Each end of a motor unit's output shaft needs a face that building elements can be fixed to: four 4.8 mm pin holes 8 mm from the axis, round a hole for a 4.8 mm cross axle. Measured along the shaft from the unit's middle, the housing's face is at 3.8 mm, a fixed bearing boss 9.5 mm across ends at 6.35 mm, and the 7.3 mm shaft, which has a hole for the same cross axle right through it, has a shoulder at 6.5 mm, then four flats 6.46 mm apart up to 9.7 mm, with two opposite barbs 1.8 mm wide and 0.25 mm high whose holding edge is near 8.4 mm. A gate stub less than 0.6 mm high may stand on the shaft's end. Beside the disc's place, a raised wall of the housing and a beam stand 12.3 mm from the axis. A link sweeps past at 12.1 mm, driven by a snap pin in one hole with up to 30 N and 0.24 N m; 6,000 are needed a year, for indoor use.

The disc must fit between 3.8 and 12.1 mm, so it runs from 4.3 to 11.3 mm. It must also stay within 12.3 mm of the axis, so it is 24 mm across. That leaves 0.5 mm to the housing's face, 0.8 mm to the link, and 0.3 mm to the wall and the beam beside it.

Its back is sunk to 6.5 mm over the bearing boss. It stops on the shaft's shoulder, 0.15 mm clear of the boss, which takes any end thrust. The socket's flats are 6.4 mm apart, slightly tight on the shaft, and carry the torque.

ABS gives way enough for the barbs to snap in. They catch on ledges reached by four windows in the face, so any quarter turn fits.

Pin holes are 4.86 mm, with a 0.95 mm deep recess behind for a pin's lips. Four pockets cored from the back, between the holes, leave 1.5 mm under the face and prevent sink marks. The disc is injection moulded.

CAD program (CadQuery, mm):

```python
"""Hub disc. Its back is sunk over the housing's bearing boss, whose end takes the thrust; the rim runs 0.5 clear of the housing's face."""

import math
import cadquery as cq

PITCH = 8
BORE, CBORE, CBORE_H = 4.9, 6.2, 0.8
LIP_ROOM = 0.2  # between a barb that has clicked in and its ledge
POCKET_DRAFT = 1
CROSS_D, CROSS_RIB = 4.76, 1.8  # cross hole, 0.04 tight on the axle, as the system's precision moulds hold it
LEAD_IN = 0.3
DRAFT = 0.6
HUB_D, HUB_BACK, HUB_FACE = 24, 4.3, 11.3
HUB_CORE_R, HUB_CORE_D, HUB_RECESS_D, HUB_SLOT_W = 8.3, 4.4, 10.1, 3.4
BEARING_D = 7.5
BEARING_Z = 6.35
CRANK_PLAY = 0.15
SPIGOT_AF, SPIGOT_Z = 6.4, 9.7
GATE_ROOM = 0.6
BARB_W = 1.8
BARB_Z = 8.4
CRANK_R = PITCH


def polar(r, angle):
    return r * math.cos(math.radians(angle)), r * math.sin(math.radians(angle))


HUB_RECESS_Z = BEARING_Z + CRANK_PLAY
HUB_FLOOR = SPIGOT_Z + GATE_ROOM


def level(z):
    return cq.Workplane("XY", origin=(0, 0, z))


def cross(z0, z1, d=CROSS_D, rib=CROSS_RIB):
    """Drafted core of a cross axle's hole, with its root at z0 and its nominal section at z1."""
    h = z1 - z0
    grow = 2 * h * math.tan(math.radians(DRAFT))
    return (
        level(z0).rect(d + 1, rib + grow).extrude(h, taper=DRAFT)
        .union(level(z0).rect(rib + grow, d + 1).extrude(h, taper=DRAFT))
        .intersect(level(z0).circle((d + grow) / 2).extrude(h, taper=DRAFT))
    )


def bores(points, d, z0, z1):
    """Cored holes with their ends at z0, opening down toward z1."""
    root_r = d / 2 + (z0 - z1) * math.tan(math.radians(DRAFT))
    return level(z1).pushPoints(points).circle(root_r).extrude(z0 - z1, taper=DRAFT)


def four_flats(flats, d):
    """Section of the socket for the shaft's four flats."""
    return cq.Sketch().circle(d / 2).rect(flats, flats, mode="i")


def hub_windows():
    """Four pins down from a hub disc's face, which leave the ledges for the barbs."""
    return (
        level(HUB_FACE)
        .polarArray(SPIGOT_AF / 2 + 0.55, 0, 360, 4)
        .rect(1.3, BARB_W + 0.4)
        .extrude(BARB_Z - LIP_ROOM - HUB_FACE, taper=DRAFT)
    )


holes = [polar(CRANK_R, 90 * k) for k in range(4)]
cores = [polar(HUB_CORE_R, 45 + 90 * k) for k in range(4)]
recess = (
    cq.Sketch()
    .circle(HUB_RECESS_D / 2)
    .parray(CRANK_R - BORE / 2, 0, 360, 4)
    .rect(BORE / 2, HUB_SLOT_W)
    .reset()
    .clean()
)

hub = (
    level(HUB_BACK)
    .circle(HUB_D / 2)
    .extrude(HUB_FACE - HUB_BACK, taper=POCKET_DRAFT)
    .faces(">Z")
    .edges()
    .fillet(0.4)
)
hub = hub.cut(bores(holes, BORE - 0.04, HUB_FACE, HUB_BACK))
# lead-ins
hub = hub.cut(
    level(HUB_FACE).pushPoints(holes).circle((BORE - 0.04) / 2 + LEAD_IN).extrude(-2 * LEAD_IN, taper=45)
)
hub = hub.cut(
    level(HUB_BACK).pushPoints(holes).circle(CBORE / 2).extrude(CBORE_H + 0.15, taper=DRAFT)
)  # leaves the link's snap pin 0.2 of end play
hub = hub.cut(level(HUB_BACK).placeSketch(recess).extrude(HUB_RECESS_Z - HUB_BACK, taper=DRAFT))
hub = hub.cut(
    level(HUB_RECESS_Z)
    .placeSketch(four_flats(SPIGOT_AF, BEARING_D))
    .extrude(HUB_FLOOR - HUB_RECESS_Z, taper=DRAFT)
)
hub = hub.cut(cross(HUB_FLOOR, HUB_FACE))
hub = hub.cut(bores(cores, HUB_CORE_D, HUB_FACE - 1.5, HUB_BACK))
hub = hub.cut(hub_windows())

result = hub
```
